Please design the lower housing of a desktop stapler. It closes the steel deck from below and stands on the desk (z 0); x runs forward.

- **Deck:** x 14 to 217.1, half-width 16.8 mm up to x 66, blending to 20.8 mm from x 88. Top z 17.5, underside z 15.5, side flanges down to z 7.5. A sunk track, 17 mm wide, lowers the underside to z 12.5 from x 34 to 136.
- **Fixing points on the deck:** M3 threaded collars at x 25 and 200, 5 mm across, 1.3 mm long, pointing down.
- **Rivet heads under the deck:** at x 43 and 64 on the middle line, 7 mm across, down to z 10.1; at x 145.7, y ±13.6, 4.5 mm across, down to z 14.1.
- **Paper guide's spring and screw:** sweep x 79 to 132 under the deck, down to z 5.
- **Hand cover:** open at the back, 39.4 mm wide, and swings over this part. Close that opening up to at least z 40.
- **Feet:** four pads, 26 × 10 × 2 mm, at x 29, y ±11 and x 205, y ±15.

The hand presses with up to 170 N. Office use, 100,000 a year.

A closed, curved housing with pillars and ribs suits injection moulding, in ABS. The side walls are 1.9 to 2.3 mm, thinning to 1.5 mm at the top of the raised back, and the floor is 2.5 mm. The outside is widest at a crease at z 10.5, tucked in 8° below and drafted 0.6° above, so the mould parts there.

Five ribs, 1.4 mm thick, carry the deck. Their middles rise to the level of its underside; further out they stop 0.3 mm below the flanges. They stand at x 53, 74, 142, 162 and 182, which leaves the guide spring's path and the rivet heads free.

Two pillars take M3 × 6 screws from below. The heads seat at z 11.3, so the tips end 0.2 mm under the deck's top, and a recess in each pillar clears the collar.

At the rear the shell is 39 mm wide, 0.2 mm a side inside the cover's opening, and rises to z 47 to close it. Recesses 1 mm deep locate the feet and leave them 1 mm proud.

The model, in CadQuery:

```python
"""Base shell."""

import cadquery as cq
from math import radians, tan

BASE_REAR, BASE_FRONT, BASE_HALF, BASE_REAR_HALF, BASE_STEP = 10.5, 221.5, 23.5, 19.5, (66, 88)
BASE_BOTTOM, BASE_CREASE, DECK_TOP, BASE_CORNER = 1, 10.5, 17.5, 3.8
BASE_WALL, BASE_FRONT_WALL, BASE_FLOOR, BASE_TUCK, BASE_DRAFT = 2.3, 3.7, 2.5, 8, 0.6
BASE_BACK_TOP, BASE_SCREWS, BASE_RIBS = 47, (25, 200), (53, 74, 142, 162, 182)
FOOT, FOOT_R, FEET = (26, 10, 2), 3, [(x, way * y) for x, y in ((29, 11), (205, 15)) for way in (1, -1)]
SCREW_LENGTH, SCREW_HOLE, SCREW_WELL, COLLAR = 6, 3.4, 6.6, 1.3  # ISO 7045 M3 in tapped collars
BASE_SEAT = DECK_TOP - 0.2 - SCREW_LENGTH
DECK_T = 2
DECK_BOTTOM = DECK_TOP - 10  # the deck's flanges follow the shell's walls from end to end
TRACK_ENDS = (34, 136)
TRACK_HALF = 8.5
TRACK_DEPTH = 3
TRACK_Z = DECK_TOP - TRACK_DEPTH


def both_sides(corners):
    return corners + [(x, -y) for x, y in reversed(corners)]


def peg(x, z0, z1, d, draft=1):
    """A round boss or core on the middle plane: d across at z0, narrowing toward z1."""
    height = abs(z1 - z0)
    return cq.Solid.makeCone(
        d / 2, d / 2 - height * tan(radians(draft)), height, cq.Vector(x, 0, z0), cq.Vector(0, 0, z1 - z0)
    )


def base_plan(inset, front_inset):
    rear, wide, narrow = BASE_REAR + inset, BASE_HALF - inset, BASE_REAR_HALF - inset
    corner = max(BASE_CORNER - inset, 1.4)
    points = both_sides([(rear, -narrow), (BASE_STEP[0], -narrow), (BASE_STEP[1], -wide), (BASE_FRONT - front_inset, -wide)])
    return (
        cq.Sketch()
        .polygon(points + points[:1])
        .vertices("not(<X or >X)")
        .fillet(100)
        .reset()
        .vertices("<X or >X")
        .fillet(corner)
        .reset()
    )


def base_body(wall, front_wall, bottom, draft, crease=BASE_CREASE):
    """The base shell as a solid, widest at the crease, or the room inside it, widest at the top. Both are tucked in below."""
    top = BASE_BACK_TOP + 1
    plans = []
    for z, angle in ((bottom, BASE_TUCK), (crease, 0), (top, draft)):
        lean = abs(z - crease) * tan(radians(angle))
        plans.append(base_plan(wall + lean, front_wall + lean).moved(cq.Location(cq.Vector(0, 0, z))))
    return cq.Workplane("XY").placeSketch(*plans).loft(ruled=True).faces("<Z").edges().fillet(1)


floor, under_deck = BASE_BOTTOM + BASE_FLOOR, DECK_TOP - DECK_T

# the high back closes the cover's open end
above = (
    cq.Workplane("XZ")
    .polyline([(0, BASE_BACK_TOP), (18, BASE_BACK_TOP), (32, DECK_TOP), (230, DECK_TOP), (230, 80), (0, 80)])
    .close()
    .extrude(30, both=True)
    .edges(cq.selectors.NearestToPointSelector((32, 0, DECK_TOP)))
    .fillet(8)
)
shell = (
    base_body(0, 0, BASE_BOTTOM, BASE_DRAFT)
    .cut(above)
    .edges(cq.selectors.NearestToPointSelector((BASE_FRONT, 0, DECK_TOP)))
    .fillet(0.8)
    .cut(base_body(BASE_WALL, BASE_FRONT_WALL, floor, -BASE_DRAFT, DECK_BOTTOM))
)

for x in BASE_RIBS:
    top = TRACK_Z - DECK_T if x < TRACK_ENDS[1] else under_deck
    half = (BASE_REAR_HALF if x < BASE_STEP[1] else BASE_HALF) - BASE_WALL + 0.2
    for width, height in ((2 * TRACK_HALF, top), (2 * half, DECK_BOTTOM - 0.3)):
        rib = cq.Workplane("XY", origin=(x, 0, floor)).rect(1.4, width).extrude(height - floor, taper=0.6)
        shell = shell.union(rib)

for x in BASE_SCREWS:
    shell = (
        shell.union(cq.Workplane(obj=peg(x, floor, under_deck, SCREW_WELL + 3.6)))
        .cut(cq.Workplane(obj=peg(x, BASE_BOTTOM, BASE_SEAT, SCREW_WELL)))
        .cut(cq.Workplane(obj=peg(x, under_deck, under_deck - COLLAR - 0.3, 5.6)))
        .cut(cq.Workplane(obj=peg(x, BASE_SEAT, under_deck, SCREW_HOLE)))
    )

foot_plan = cq.Sketch().push(FEET).rect(FOOT[0] + 0.6, FOOT[1] + 0.6).reset().vertices().fillet(FOOT_R + 0.3).reset()
feet = cq.Workplane("XY", origin=(0, 0, BASE_BOTTOM)).placeSketch(foot_plan).extrude(FOOT[2] - BASE_BOTTOM, taper=3)

result = shell.cut(feet)
```
